A setter moves a spring-loaded fixture with a micrometer head. Your bracket holds that head at the front end of the stage.

Take the stage's underside, at the middle of its front face, as datum, with z up. The face is 24 wide and 7 high, with two M3 threads at x ±6, z 3.5. The micrometer has a plain stem, 9.5 in diameter and 11 long. Its axis is square to the face at z 18.5, and the spindle passes over the stage to push on the fixture. The fixture's springs push back along that axis with up to 28 N. The head must come out for replacement without taking the bracket off.

Indoor bench use, with some flux about. Make 400 a year.

The spring force acts 18.5 mm above the stage's lower edge, while the screws sit only 3.5 mm above it. So they carry 28 x 18.5/3.5 = 148 N together, 74 N each, which is light work for M3.

A plain block is enough: 6061-T6, milled, 24 wide to match the stage and 11 deep to hold the whole stem. The stem sits in a reamed 9.5 mm bore. An M4 set screw from the right side clamps it, with about 7 mm of thread in the wall, so the head slides out once that screw is eased.

The M3 heads are sunk 3.5 mm into the front face. Their 6 mm counterbores reach down to z 0.5, so the block hangs 2 mm below the stage to leave a 2.5 mm wall under them. Its top is at z 26, 2.75 mm above the bore.

The part in CadQuery (millimetres):

```python
"""Micrometer bracket."""

import cadquery as cq

CLEAR = {3: 3.4, 4: 4.5, 5: 5.5, 6: 6.6}
SEAT, SEAT_DEPTH = {3: 6.0, 4: 7.5, 5: 9.0}, {3: 3.5, 4: 4.5, 5: 5}
LEAD_IN = 0.4
STAGE_HALF = 12
STAGE_T = 7
STEM_D = 9.5
STEM_L = 11
MICROMETER_Z = 18.5
BRACKET_Z = (-2, 26)
BRACKET_SCREWS = [(x, STAGE_T / 2) for x in (-6, 6)]

front = cq.Workplane("XZ", origin=(0, -STEM_L, 0))
right = cq.Workplane("YZ", origin=(STAGE_HALF, 0, 0))

bracket = (
    cq.Workplane("XY", origin=(0, -STEM_L, BRACKET_Z[0]))
    .box(2 * STAGE_HALF, STEM_L, BRACKET_Z[1] - BRACKET_Z[0], centered=(True, False, False))
    .copyWorkplane(front)
    .pushPoints([(0, MICROMETER_Z)])
    .hole(STEM_D)
    .faces("<Y")
    .edges("%CIRCLE")
    .chamfer(LEAD_IN)
    .copyWorkplane(front)
    .pushPoints(BRACKET_SCREWS)
    .cboreHole(CLEAR[3], SEAT[3], SEAT_DEPTH[3])
    .copyWorkplane(right)
    .pushPoints([(-STEM_L / 2, MICROMETER_Z)])
    .hole(4, STAGE_HALF)
)

result = bracket
```
